We need the motor gear for the turning axis of a heavy robot, 150 a year. It hangs on the shaft of an upright servo motor and drives a 68-tooth wheel of module 3, 20° pressure angle, with its axis 135 mm away.

Depths are below the motor's mounting face:

- Shaft: 35 diameter, ending at 60, with a 10 × 8 × 45 parallel key from 12 to 57. The key stands 3 proud.
- Motor pilot: 4 deep.
- Wheel teeth: from 35 to 59.
- A 48 mm washer, screwed to the shaft's end, holds the gear up.

The motor gives 120 N m at peak, in both directions, and runs at up to 3,000 rpm. Gear and motor are lowered together through a 114 mm hole. They run in grease.

A centre distance of 135 with 68 teeth of module 3 leaves 22 teeth: 3 × (22 + 68) / 2 = 135.

At 120 N m the tooth force is 120 / 0.033 = 3,640 N. Over 24 mm of shared face that is 3,640 / (24 × 3) = 51 N/mm² before the tooth-form factor, and about 150 with it. It reverses at every stop, so the gear is hobbed from 16MnCr5 and case-hardened, and its bore is ground afterwards to run true.

The teeth run from 33 to 60, past the wheel on both sides, so small height errors cost no contact. A hub of 56 diameter carries on up to 11. Without it the bore would cover only part of the key; with it the whole key is used, at about 65 N/mm² on its straight flanks. The hub leaves 7 mm of metal over the keyway and stays 7 clear of the motor's pilot.

An M6 set screw in the hub, a quarter turn from the key, stops the gear from rattling on the shaft. At 72 over the tips it passes the hole easily.

CAD program (FreeCAD, mm):

```python
"""Axis 1 pinion, on its own axis. z counts up from the robot's floor; the motor's mounting face is at z = 375."""

import math
import FreeCAD as App
import Part
from FreeCAD import Vector

SIDES = (-1, 1)
SLIP = 0.02  # on the diameter of a bore that slides onto its shaft
BACKLASH = 0.12  # off each gear's tooth thickness


class Gear:
    def __init__(self, module, teeth):
        self.module = module
        self.teeth = teeth
        self.pitch_r = module * teeth / 2
        self.tip_r = self.pitch_r + module


def polar(r, angle):
    return r * math.cos(math.radians(angle)), r * math.sin(math.radians(angle))


SHAFT_D = 35
KEY_WIDTH = 10
KEY_PROUD = 3.3  # keyway depth in the hub
SET_SCREW = 6
SWING_PINION = Gear(3, 22)
SWING_WHEEL_Z = 316
SWING_FACE = 24
SWING_PINION_HUB = 22


def chamfered(profile):
    """A corner (r, z, c) becomes the two ends of its chamfer."""
    points = []
    for before, corner, after in zip(profile[-1:] + profile[:-1], profile, profile[1:] + profile[:1]):
        here = Vector(corner[0], corner[1], 0)
        if len(corner) > 2:
            ends = [here + (Vector(p[0], p[1], 0) - here).normalize() * corner[2] for p in (before, after)]
        else:
            ends = [here]
        points += [(p.x, p.y) for p in ends]
    return points


def spin(profile):
    """Revolves a half section (r, z) about z."""
    # drawn on the -y side, so that the seam falls in a gap between two teeth
    points = [Vector(0, -r, z) for r, z in chamfered(profile)]
    section = Part.Face(Part.makePolygon(points + points[:1]))
    return section.revolve(Vector(0, 0, 0), Vector(0, 0, 1), 360)


def gear_outline(gear):
    """Involute teeth, 20 degrees; the first stands on +x."""
    pressure, root_r = math.radians(20), gear.pitch_r - 1.25 * gear.module
    base_r = gear.pitch_r * math.cos(pressure)

    def half_angle(r):
        roll = math.acos(min(base_r / r, 1))
        return math.degrees((math.pi * gear.module / 2 - BACKLASH) / (2 * gear.pitch_r) + math.tan(pressure) - pressure - math.tan(roll) + roll)

    def spline(points):
        curve = Part.BSplineCurve()
        curve.interpolate(points)
        return curve.toShape()

    start_r, step = max(base_r, root_r + 0.3 * gear.module), 360 / gear.teeth
    radii = [start_r + (gear.tip_r - start_r) * t for t in (0, 0.2, 0.45, 0.7, 1)]
    foot = half_angle(start_r) + math.degrees(0.2 * gear.module / root_r)
    edges = []
    for k in range(gear.teeth):
        rising, falling = [[Vector(*polar(r, k * step + s * half_angle(r)), 0) for r in radii] for s in SIDES]
        root = [Vector(*polar(root_r, k * step + a), 0) for a in (-foot, foot, step / 2, step - foot)]
        tip = Vector(*polar(gear.tip_r, k * step), 0)
        edges += [
            Part.LineSegment(root[0], rising[0]).toShape(),
            spline(rising),
            Part.Arc(rising[-1], tip, falling[-1]).toShape(),
            spline(falling[::-1]),
            Part.LineSegment(falling[0], root[1]).toShape(),
            Part.Arc(*root[1:]).toShape(),
        ]
    return Part.Face(Part.Wire(edges))


def tooth_gaps(gear, z0, z1):
    height = z1 - z0 + 2
    teeth = gear_outline(gear).extrude(Vector(0, 0, height))
    gaps = Part.makeCylinder(gear.tip_r + 1, height).cut(teeth)
    return gaps.translated(Vector(0, 0, z0 - 1))


def hub_keyway(bore_d, z0, z1):
    return Part.makeBox(bore_d / 2 + KEY_PROUD, KEY_WIDTH, z1 - z0, Vector(0, -KEY_WIDTH / 2, z0))


def rim(gear, z0, z1):
    return [(gear.tip_r, z0, 0.5), (gear.tip_r, z1, 0.5)]


def set_screw_hole(hub_r, bore_d, z):
    """A quarter turn from the key. Threads are plain, at their major diameter."""
    depth = hub_r - bore_d / 2 + 2
    return Part.makeCylinder(SET_SCREW / 2, depth + 1, Vector(0, hub_r + 1, z), Vector(0, -1, 0))


def keyed_wheel(gear, span, bore_d, hub_r, hub_end):
    """With a set screw in its hub."""
    r = bore_d / 2 + SLIP / 2
    profile = [(r, span[0], 0.5), *rim(gear, *span), (hub_r, span[1]), (hub_r, hub_end, 0.5), (r, hub_end, 0.5)]
    wheel = spin(profile)
    wheel = wheel.cut(tooth_gaps(gear, *span))
    wheel = wheel.cut(hub_keyway(bore_d, span[0], hub_end))
    return wheel.cut(set_screw_hole(hub_r, bore_d, (span[1] + hub_end) / 2))


SWING_SPAN = SWING_WHEEL_Z, SWING_WHEEL_Z + SWING_FACE

result = keyed_wheel(SWING_PINION, (SWING_SPAN[0] - 1, SWING_SPAN[1] + 2), SHAFT_D, 28, SWING_SPAN[1] + 2 + SWING_PINION_HUB)
Part.show(result)
```
